- Job: the visible tray-shaped cover under the cabinet of a delivery robot, above an open sensor slit.
- Datum: robot centre, floor level; y rearward.
- Above: cabinet outline 460 × 480 mm, corners 55 mm in front and 22 mm behind. Its 451 × 471 mm floor plate has its underside at z = 226 and screw holes at (±120, −130) and (±120, 170), over 20 mm high bosses that stand in this part.
- Passing through: 25 mm pillars at (±168, −155) and (±168, 187); a cable bundle, 16 mm wide and leaning outward, at (191, 157).
- Below: a strip is bonded on, its outside at x = ±208 and y = 218. A lidar in the slit reaches up to z = 201.
- A camera lens at (94, −212, 186) must see 39° upward to the front.
- Carries only itself and the strip. 200 a year.

A shallow tray with rounded corners, 200 times a year, suits vacuum forming in ABS: one simple hollow tool, which gives the outside its finish. The walls have 1° of draft and are 3 mm thick.

The floor's underside lies at z = 203, clear of the lidar, and its inside at 206, where the 20 mm bosses just reach the plate. The rim ends at 229.5 and surrounds the plate's edge.

The lower edge has a 14 mm bevel. A square edge would stand about 5 mm into the camera's upward view. The bevel still leaves a flat underside out to about 213 mm at the sides, enough for the bonded strip.

Routed holes give the pillars 1 mm all round (27 mm) and let the leaning cable bundle through (26 mm). A fine seam is engraved across the bevel on each side.

CAD program (build123d, mm):

```python
"""Sill."""

import math
from functools import cache
from build123d import *

WIDTH, DEPTH, FRONT_R, REAR_R = 460, 480, 55, 22
SIDE = WIDTH / 2
WALL = 3
DRAFT = 1  # walls of the formed shells lean in
LEAN = math.tan(math.radians(DRAFT))
SEAM = (1, 0.5)  # width and depth of the engraved seams
PILLAR_D = 25
TRUNK_Y, TRUNK_X, GROMMET_HOLE = 157, (180, 191, 203), 24  # the trunk leans outward through deck, sill and floor
SILL_Z, SILL_TOP, SILL_BEVEL = 203, 229.5, 14
PANEL_FRONT = -185
BELT_FRONT = PANEL_FRONT + 2


def pairs(*points):
    return [(side * x, y) for side in (1, -1) for x, y in points]


PILLARS = pairs((168, -155), (168, 187))


def plan(inset=0.0, front=FRONT_R, rear=REAR_R):
    """The body from above, moved in all round."""
    with BuildSketch() as outline:
        Rectangle(WIDTH - 2 * inset, DEPTH - 2 * inset)
        fillet(outline.vertices().group_by(Axis.Y)[0], front - inset)
        fillet(outline.vertices().group_by(Axis.Y)[-1], rear - inset)
    return outline.sketch


def rounded(corners, plane=Plane.XY):
    """A polygon of corners (x, y) or (x, y, radius)."""
    ring = [c[:2] for c in corners]
    if sum(a[0] * b[1] - b[0] * a[1] for a, b in zip(ring, ring[1:] + ring[:1])) < 0:
        ring.reverse()
    with BuildSketch(plane) as outline:
        Polygon(*ring, align=None)
        for x, y, radius in (c for c in corners if len(c) == 3):
            fillet(outline.vertices().sort_by_distance((x, y, 0))[0], radius)
    return outline.sketch


def dots(d, points, plane=Plane.XY):
    with BuildSketch(plane) as circles:
        with Locations(*points):
            Circle(d / 2)
    return circles.sketch


def across(y):
    """The plane of x and z at y; it looks to the front."""
    return Plane.XZ.offset(-y)


CUT = Mode.SUBTRACT


@cache
def sill_form(wall=0, foot=0):
    """The sill as a solid; with a wall, the room inside it."""
    with BuildPart() as sill:
        extrude(plan(wall - foot * LEAN).moved(Pos(0, 0, SILL_TOP + foot)), SILL_Z + wall - SILL_TOP - foot, taper=DRAFT)
        chamfer(sill.edges().group_by(Axis.Z)[0], SILL_BEVEL - wall * (2 - math.sqrt(2)))
        fillet([e for e in sill.edges() if e.bounding_box().size.Z < 0.1 and e.center().Z < SILL_TOP - 1], 6 - wall)
    return sill.part


def sill_seam(side):
    """The ends (x, z) of the seam's floor across the bevel, behind a front corner."""
    heel, z = SIDE - (SILL_TOP - SILL_Z) * LEAN - SILL_BEVEL, SILL_Z + SEAM[1] * math.sqrt(2)
    return [(side * (heel + run), z + run) for run in (-1, SILL_BEVEL + 1)]


@cache
def make_sill():
    with BuildPart() as sill:
        add(sill_form())
        add(sill_form(WALL, 5), mode=CUT)
        extrude(dots(PILLAR_D + 2, PILLARS, Plane.XY.offset(SILL_Z)), 2 * WALL, both=True, mode=CUT)
        extrude(dots(GROMMET_HOLE + 2, [(TRUNK_X[1], TRUNK_Y)], Plane.XY.offset(SILL_Z)), 2 * WALL, both=True, mode=CUT)
        for low, high in (sill_seam(1), sill_seam(-1)):
            extrude(rounded([low, high, (high[0], low[1])], across(BELT_FRONT)), SEAM[0] / 2, both=True, mode=CUT)
    return sill.part


result = make_sill()
```
